A toy drone's camera looks out through a round barrel. This ring frames the lens and carries its clear window. Measure from the seat in the barrel, along the lens axis.

- Barrel bore 13.1 mm; its front edge is 2.0 mm above the seat, and nothing may stand beyond it.
- The seat is a ledge only, open inside a diameter of 10.6 mm.
- The window is a disc 8.6 mm across and 0.5 mm thick, which should be shielded from scratches when the nose touches a surface.
- The lens mouth, 4.4 mm across, lies 0.2 mm below the seat, in a flat lens front 7.0 mm across. Its view widens outward, and stray reflections must be kept low.
- Both neighbours are glued on.
- Quantity: 100,000 a year.

Black ABS keeps reflections down and moulds cleanly at this size. The ring is 13.0 mm across, so it drops into the bore with 0.05 mm all round and glues to a ledge 1.2 mm wide.

Its 1.1 mm flange carries the window on a land about 1 mm wide, inside an 8.7 mm pocket. The pocket's rim rises to 1.8 mm. That is 0.2 mm above the window's face, so a flat surface cannot touch the window, and still 0.2 mm below the barrel's edge.

The opening is 5.4 mm at the back, clear of the lens mouth, and flares to 6.6 mm at the window to follow the view.

The back is flat and serves as the parting face. The gate sits there, on a circle 8.8 mm across, midway between the lens front and the edge of the ledge, where its stub meets neither and cannot hold the ring off the ledge.

The model, in build123d:

```python
"""Lens bezel."""

import functools
from build123d import *

WALL = 1.1
BEZEL_D = 13
GLASS_D = 8.6


def turned(points, sweep=360):
    """An (r, z) outline revolved about z, evenly to both sides of +x."""
    with BuildPart() as ring:
        with BuildSketch(Plane.XZ.rotated((0, 0, -sweep / 2))):
            with BuildLine():
                Polyline(*points, close=True)
            make_face()
        revolve(axis=Axis.Z, revolution_arc=sweep)
    return ring.part


@functools.cache
def make_lens_bezel():
    glass = GLASS_D / 2 + 0.05
    with BuildPart() as bezel:
        add(turned([(2.7, 0), (BEZEL_D / 2, 0), (BEZEL_D / 2 - 0.03, WALL), (glass + 1, WALL), (glass + 0.8, WALL + 0.7), (glass + 0.1, WALL + 0.7), (glass, WALL), (3.3, WALL), (2.75, WALL / 2)]))
    return bezel.part


result = make_lens_bezel()
```
